Two of these, identical, make a toy robot's ball-tipped drumstick, split along its length. The hand that holds it has a hole 4.35 mm across, whose mouth lies 9.8 mm to the drum's side of the wrist's axis and whose floor lies 5.9 mm beyond that axis. The hole's axis crosses the wrist 4.9 mm above the drum's skin, and the ball should land 35.8 mm from there, 140 times a minute. A child may pull the ball sideways with 70 N. The sticks are in full view; 400,000 halves a year.

A ball of 14.5 mm is easy to see and puts the stick only 3.8° off level at the strike. Moulded whole it would sink, so each ABS half is a shell of 1.4 mm. The hollow runs on through a flared collar and down the shank, whose wall is 2 mm.

Each half has one peg of 2.4 mm and one socket of 2.5, on opposite sides of the ball. Turned over, a half fits its twin, and one shape does for both. Solid bosses, 3.4 mm thick on a wall of 1.4, would leave sink marks in the ball's skin, and so might a bare post of 1.5. So both are tubes, open down to the ball's shell, with walls of 0.9 mm at most. They stand 3 mm from the ball's middle, clear of its sides. Cement closes the seam. The gate is on the end that the hand hides.

The hand's hole of 4.35 mm allows only a 4.2 mm shank. From ball to hand is 26 mm, so 12 N would give 12 × 26 / 7.27 = 43 MPa, where ABS yields, and a snapped stick leaves a child a small loose ball and a sharp stump. So the shank is 9 mm thick, with a 5 mm hollow so that it doesn't sink. The 70 N pull then gives 70 × 26 / 64.8 = 28 MPa at the hand. At the neck behind the ball, 6.6 mm thick round a 3.8 mm hollow, it gives 70 × 7.4 / 25.1 = 21 MPa. Up to the hand the shank's underside stays 1 mm above the level of the drum's skin.

This shank needs a new hole. The hand's designer is asked for one of 9.15 mm, with a thumb of 12 mm round it. The arm's spigot ends 3.5 mm from the hole's axis, where it would meet the shank; its designer is asked to make it 1.5 mm shorter, which clears the shank by 0.5 mm. The stick can't be fitted until both are changed.

The part in build123d (millimetres):

```python
"""Stick half. Two of these, one turned over, make a stick; each has a peg and a socket in the ball."""

import math
from build123d import *

WALL = 1.4  # of the hollow ball and collar
DRAFT = 1.0
DRUM_TOP = 106.4
ARM_SEAM_X = 44
GRIP_Z = 111.3
BALL_X, BALL_D, STICK_D, STICK_NECK, STICK_COLLAR, STICK_GRIP = 8.2, 14.5, 9, (7.4, 3.3), (11.3, 5.3, 14.2), 5.8
STICK_BORE = 5  # the hollow of the shank
BALL_Z = DRUM_TOP + BALL_D / 2
STICK_REACH = math.hypot(BALL_Z - GRIP_Z, ARM_SEAM_X - BALL_X)
X, Y, Z = Vector(1, 0, 0), Vector(0, 1, 0), Vector(0, 0, 1)
CUT = Mode.SUBTRACT


def rise(run, degrees):
    return run * math.tan(math.radians(degrees))


def outline(corners, inset=0.0):
    """A polygon with rounded corners, moved in by inset."""
    points = [Vector(c[0], c[1]) for c in corners]
    turn = math.copysign(1, sum(a.cross(b).Z for a, b in zip(points, points[1:] + points[:1])))
    marks = []
    for k, (p, corner) in enumerate(zip(points, corners)):
        a, b = (p - points[k - 1]).normalized(), (points[(k + 1) % len(points)] - p).normalized()
        bend = math.atan2(a.cross(b).Z, a.dot(b))
        inward = Z.cross(a + b).normalized() * turn
        p, hand = p + inward * (inset / math.cos(bend / 2)), math.copysign(1, bend * turn)
        r = max(corner[2] - hand * inset, 0.3) if corner[2:] and corner[2] else 0
        run = r * abs(math.tan(bend / 2))
        marks.append((p - a * run, p + inward * (hand * r * (1 / math.cos(bend / 2) - 1)), p + b * run) if r else (p,))
    edges = []
    for this, following in zip(marks, marks[1:] + marks[:1]):
        edges += ([Edge.make_three_point_arc(*this)] if len(this) > 1 else []) + [Edge.make_line(this[-1], following[0])]
    return Face(Wire(edges))


def rect(a0, a1, b0, b1, r=0.0):
    return outline([(a0, b0, r), (a1, b0, r), (a1, b1, r), (a0, b1, r)])


def centred(a, b, width, height, r=0.0):
    return rect(a - width / 2, a + width / 2, b - height / 2, b + height / 2, r)


def pulled(plane, sketch, start, end, draft):
    """The sketch extruded from start to end along the plane's normal, narrowing by the draft."""
    face = sketch.faces()[0]
    way = face.normal_at() * abs(end - start)
    solid = Solid.extrude_taper(face, way, draft) if draft else Solid.extrude(face, way)
    return plane.offset(start).location * (solid if (solid.center().Z > 0) == (end > start) else solid.mirror(Plane.XY))


def along_z(sketch, start, end, draft=0.0):
    return pulled(Plane.XY, sketch, start, end, draft)


def peg(at, way, d, length, draft=0.0):
    """A boss, pin or hole, d across where it starts; it narrows by the draft, or widens if that is negative."""
    plane = Plane(at, z_dir=way)
    return Solid.make_cone(d / 2, d / 2 - rise(length, draft), length, plane) if draft else Solid.make_cylinder(d / 2, length, plane)


def ball(r, at=(0, 0, 0), pole=Y):
    return Solid.make_sphere(r, Plane(at, x_dir=-Z if abs(pole.Z) < 0.9 else X, z_dir=pole))


def turned(corners, axis=Axis.Z):
    """A solid of revolution from corners (radius, height)."""
    return Plane(axis.position, z_dir=axis.direction).location * Solid.revolve(Plane.XZ * outline(corners), 360, Axis.Z)


def beyond(at, way):
    """All that lies on that side of a seam."""
    return Plane(at, z_dir=way).location * along_z(centred(0, 0, 400, 400), 0, 200)


def stick_form(inset=0.0):
    """Ball, collar and shank along x, from the middle of the ball."""
    (neck_x, neck_r), (collar_x, collar_r, shank_x), end = STICK_NECK, STICK_COLLAR, STICK_REACH + STICK_GRIP
    head = [(0, 4), (neck_r - inset, 4), (neck_r - inset, neck_x + inset / 2, 0.5), (collar_r + 0.4 - 1.4 * inset, collar_x, 1.2)]
    tail = [(STICK_BORE / 2, shank_x, 0.8), (STICK_BORE / 2, end - inset), (0, end - inset)] if inset else [(STICK_D / 2, shank_x, 0.8), (STICK_D / 2, end - 0.4), (STICK_D / 2 - 0.4, end), (0, end)]
    return ball(BALL_D / 2 - inset, pole=X) + turned(head + tail, Axis.X)


with BuildPart() as half:
    add(stick_form())
    add([stick_form(WALL), beyond((0, 0, 0), Y)], mode=CUT)
    for z, top, d in ((3, 1.5, 1), (-3, 0, 2.5)):  # peg and socket: thin tubes, open down to the ball's shell, so that its skin doesn't sink
        add((peg((0, top, z), -Y, d + WALL, top + 6, -DRAFT) - peg((0, top, z), -Y, d, top + 7, DRAFT / 2)) & ball(BALL_D / 2 - 0.5))

result = half.part
```
